Needed at 3,000 a year, this is the outer half of a robot joint's output bearing, under 40 N m of tilting moment, and it fits a 70 mm pilot bore. From its rear face, rollers 3.5 mm across and 3.4 mm long lie crossed at 45 degrees on a 50 mm circle at 5.2 mm, around a one-piece inner ring of 49 mm; they enter radially, and a plug with a 5.995 mm shank and a 7 x 1.2 mm head, ending at 34.8 mm radius, closes the way behind them, held by a 3 x 10 dowel parallel to the axis at 31.3 mm radius. A flange with a 50.98 mm spigot, 0.8 mm high, closes the rear with a 53 x 1.5 O-ring, two M3x8 screws reaching 5.6 mm in and eight M3 through bolts, all on a 64 mm circle; a 58 x 4.5 lip seal sits flush in front, and nothing may stand beyond 15.1 mm.

The ring is 100Cr6, turned from tube, drilled and tapped soft, then induction hardened at the raceway. It is ground with its plug pinned in, so the vee runs across the plug without a step.

Keeping the ring in one piece leaves a radial hole as the rollers' way in. A roller tilted at 45 degrees measures less than 4.9 mm, so 6 mm passes it. The hole widens to 7.2 mm for the plug's head.

The raceway's relief ends at 27.6 mm radius and the 3.5 mm bolt holes begin at 30.25 mm, which leaves 2.7 mm of steel. The 58 mm seal seat leaves 1.25 mm to the same holes, and 0.65 mm between the chamfers at the front face.

The 51 mm bore centres the flange's spigot with 0.02 mm of play. A rear groove, 1.15 mm deep, squeezes the 1.5 mm O-ring by 23%. At 14.1 mm high, the ring stays 1 mm inside its limit.

The model, in FreeCAD:

```python
"""Outer ring."""

import math
import FreeCAD as App
import Part
from FreeCAD import Vector

UNIT_D = 70
EDGE, FINE_EDGE = 0.4, 0.2
LEAD_IN = 0.3
BOLT_HOLE_D = 3.5
SCREW_D = 3
TAP_DRILL_D, THREAD_DEPTH, TAP_HOLE_DEPTH, DRILL_POINT = 2.5, 6.5, 7.5, 140
OUTER_PCD, OUTER_BOLTS, REAR_SCREWS = 64, 8, 2
OUTER_BOLT_START = 180 / OUTER_BOLTS
OUTER_H = 14.1
OUTER_BORE = 51
ROLLER_D = 3.5
ROLLER_PCD = 50
RACE_Z, RELIEF_W, RELIEF_DEPTH = 5.2, 0.7, 0.1  # from the outer ring's rear face
VEE = ROLLER_D / math.sqrt(2)
PLUG_D = 6
PLUG_ANGLE = 90
PLUG_SET_BACK = 0.2
PLUG_HEAD_H = 1.2
PLUG_SEAT_D, PLUG_END_PLAY = 7.2, 0.05  # the head stops the plug this far past its place, and the dowel draws it back
PLUG_END_R = UNIT_D / 2 - PLUG_SET_BACK
PLUG_SEAT_R = PLUG_END_R - PLUG_HEAD_H - PLUG_END_PLAY
PIN_D = 3
PIN_R = 31.3
PIN_HOLE_DEPTH, PIN_DRILL_D, PIN_DRILL_DEPTH = 10.2, 2.8, 11
SEAL_D = 58
SEAL_H = 4.5
SEAT_FILLET, LIP_RELIEF_D, LIP_RELIEF_H = 0.5, 55.5, 1.2
RIM_ORING_D = 53
RIM_GROOVE_W = 2.5
RIM_GROOVE_DEPTH = 1.15


def polar(radius, angle):
    return radius * math.cos(math.radians(angle)), radius * math.sin(math.radians(angle))


def ring_of(pcd, count, start=0):
    return [polar(pcd / 2, start + 360 * k / count) for k in range(count)]


OUTER_BOLT_PLACES = ring_of(OUTER_PCD, OUTER_BOLTS, OUTER_BOLT_START)
REAR_SCREW_PLACES = ring_of(OUTER_PCD, REAR_SCREWS)
PIN_PLACE = polar(PIN_R, PLUG_ANGLE)


def vee_outline(land_r, z, way):
    """A 90 degree raceway with its relief groove, from the rear up; way is 1 in the outer ring and -1 in the inner."""
    root = ROLLER_PCD / 2 + way * VEE
    mouth, neck = abs(root - land_r), RELIEF_W / 2
    lower = [(land_r, mouth), (root - way * neck, neck), (root + way * RELIEF_DEPTH, neck)]
    return [(r, z - h) for r, h in lower] + [(r, z + h) for r, h in reversed(lower)]


def outline(points):
    """Line through (radius, height) corners, in the XZ plane."""
    return Part.makePolygon([Vector(r, 0, z) for r, z in points])


def revolved(wire):
    """Solid of a closed half section turned about z."""
    return Part.Face(wire).revolve(Vector(0, 0, 0), Vector(0, 0, 1), 360)


def blind_hole(d, depth, mouth_d):
    """A drilled hole from z = 0 upward, with its chamfer and the drill's point."""
    point = d / 2 / math.tan(math.radians(DRILL_POINT / 2))
    return revolved(outline([(0, 0), (mouth_d / 2, 0), (d / 2, (mouth_d - d) / 2), (d / 2, depth), (0, depth + point), (0, 0)]))


def tapped_hole():
    """M3 from z = 0 upward, the thread at its major diameter."""
    hole = blind_hole(TAP_DRILL_D, TAP_HOLE_DEPTH, SCREW_D + 2 * FINE_EDGE)
    return hole.fuse(Part.makeCylinder(SCREW_D / 2, THREAD_DEPTH))


outside, bore, seat, relief = UNIT_D / 2, OUTER_BORE / 2, SEAL_D / 2, LIP_RELIEF_D / 2
floor = OUTER_H - SEAL_H

# half section, from the inner end of the seat's fillet round to its upper end
half = outline([(seat - SEAT_FILLET, floor), (relief, floor), (bore, floor - LIP_RELIEF_H),
                *reversed(vee_outline(bore, RACE_Z, 1)),
                (bore, FINE_EDGE), (bore + FINE_EDGE, 0), (outside - EDGE, 0), (outside, EDGE), (outside, OUTER_H - EDGE), (outside - EDGE, OUTER_H),
                (seat + EDGE, OUTER_H), (seat, OUTER_H - EDGE), (seat, floor + SEAT_FILLET)])
bulge = SEAT_FILLET * (1 - math.sqrt(0.5))
fillet = Part.Arc(Vector(seat, 0, floor + SEAT_FILLET),
                  Vector(seat - bulge, 0, floor + bulge),
                  Vector(seat - SEAT_FILLET, 0, floor)).toShape()
part = revolved(Part.Wire(half.Edges + [fillet]))

groove = Part.makeCylinder(RIM_ORING_D / 2 + RIM_GROOVE_W, RIM_GROOVE_DEPTH).cut(
    Part.makeCylinder(RIM_ORING_D / 2, RIM_GROOVE_DEPTH))
part = part.cut(groove)

bolt_r = BOLT_HOLE_D / 2
bolt_hole = revolved(outline([(0, 0), (bolt_r + FINE_EDGE, 0), (bolt_r, FINE_EDGE),
                              (bolt_r, OUTER_H - FINE_EDGE), (bolt_r + FINE_EDGE, OUTER_H), (0, OUTER_H), (0, 0)]))
for x, y in OUTER_BOLT_PLACES:
    part = part.cut(bolt_hole.translated(Vector(x, y, 0)))

screw_hole = tapped_hole()
for x, y in REAR_SCREW_PLACES:
    part = part.cut(screw_hole.translated(Vector(x, y, 0)))

# the rollers' way in
outward = Vector(*polar(1, PLUG_ANGLE), 0)
part = part.cut(Part.makeCylinder(PLUG_D / 2, PLUG_SEAT_R, Vector(0, 0, RACE_Z), outward))
part = part.cut(Part.makeCone(PLUG_D / 2, PLUG_D / 2 + LEAD_IN, LEAD_IN,
                              Vector(*polar(PLUG_SEAT_R - LEAD_IN, PLUG_ANGLE), RACE_Z), outward))
part = part.cut(Part.makeCylinder(PLUG_SEAT_D / 2, outside,
                                  Vector(*polar(PLUG_SEAT_R, PLUG_ANGLE), RACE_Z), outward))

pin_hole = blind_hole(PIN_DRILL_D, PIN_DRILL_DEPTH, PIN_D + 2 * FINE_EDGE).fuse(
    Part.makeCylinder(PIN_D / 2, PIN_HOLE_DEPTH))
part = part.cut(pin_hole.translated(Vector(*PIN_PLACE, 0)))

result = part.removeSplitter()
Part.show(result)
```
